A dial gauge's window is held by a ring that an instrument workshop takes off by hand every year or two. Design that ring. Datum: dial axis, back of the case at z 0.

- Case rim: 159 mm across, with a 0.8 mm thick skirt. Six tracks, 60° apart, have their bearing edge at z 38
- Entry gaps: 16.8° wide, cut in to 155.8 mm diameter; 20° of clockwise twist from entry to closed
- Track end: round, 2 mm radius, 6.7 mm past the centre of the closed catch
- Gasket: 155.4 mm across, must pass the catches; its bead at 150.6 mm diameter is to be pressed down to z 49.2
- Dial: 146 mm across, edge hidden; scale 120 mm across, visible
- Burst: up to 65 kPa behind the window
- Room: front no further than z 60; gauges stand at 180 mm centres
- Mass 0.1 kg at most
- Outdoors, hosed, −40 to +60 °C
- 20,000 a year

The ring must squeeze the gasket evenly, come off without loose parts and hold the window in a burst. It is drawn from 0.8 mm stainless 304 and weighs about 75 g. A cut thread is ruled out: even a 1.5 mm pitch is 0.9 mm deep, more than the sheet.

Six lugs are indented from outside instead. Each stands 1.4 mm inward from the 159.4 mm bore, so it passes right through the skirt and 0.4 mm beyond. They leave 156.6 mm between them, which lets the gasket through with 0.6 mm a side. The lugs are 14 mm long with round ends, to meet the round track ends.

The front lip has its underside at z 49.2, on the gasket's bead. Its 145 mm opening covers the dial's edge by 0.5 mm.

In a burst the window pushes with 0.065 MPa × π × 75.3² = 1,160 N, or 190 N a lug. That is to be tested.

CAD program (FreeCAD, mm):

```python
"""Bezel."""

import FreeCAD as App
import Part
from FreeCAD import Vector

SHEET = 0.8
BEZEL_R, BEZEL_BORE_R, BEZEL_CORNER = 80.5, 72.5, 2.4
BEZEL_Z, DEPTH = 32.5, 50
LUGS, LUG_ANGLE = 6, 18
LUG_Z, LUG_L, LUG_R = 36, 12.5, 1.4


def bezel_form(inset, z=BEZEL_Z):
    form = Part.makeCylinder(BEZEL_R - inset, DEPTH - inset - z, Vector(0, 0, z))
    top = max(form.Edges, key=lambda e: e.CenterOfMass.z)
    return form.makeFillet(BEZEL_CORNER - inset, [top])


def drawn_bezel():
    ring = bezel_form(0).cut(bezel_form(SHEET))
    return ring.cut(Part.makeCylinder(BEZEL_BORE_R, 2 * DEPTH))


def lug(grown):
    r = LUG_R + grown
    end = LUG_L / 2 + grown
    straight = end - r
    d = r * 0.5 ** 0.5
    low, high = Vector(0, -end, 0), Vector(0, end, 0)
    low_side, high_side = Vector(r, -straight, 0), Vector(r, straight, 0)
    profile = Part.Wire([
        Part.Arc(low, Vector(d, -straight - d, 0), low_side).toShape(),
        Part.LineSegment(low_side, high_side).toShape(),
        Part.Arc(high_side, Vector(d, straight + d, 0), high).toShape(),
        Part.LineSegment(high, low).toShape(),
    ])
    bead = Part.Face(profile).revolve(Vector(0, 0, 0), Vector(0, 1, 0), 360)
    return bead.translated(Vector(0, 0, LUG_Z))


def lug_ring(grown):
    bead = lug(grown).translated(Vector(BEZEL_R, 0, 0))
    return [
        bead.rotated(Vector(0, 0, 0), Vector(0, 0, 1), LUG_ANGLE + i * 360 / LUGS)
        for i in range(LUGS)
    ]


bezel = drawn_bezel()
bezel = bezel.fuse(lug_ring(SHEET))
bezel = bezel.cut(lug_ring(0))
bezel = bezel.common(bezel_form(0))

result = bezel
Part.show(result)
```
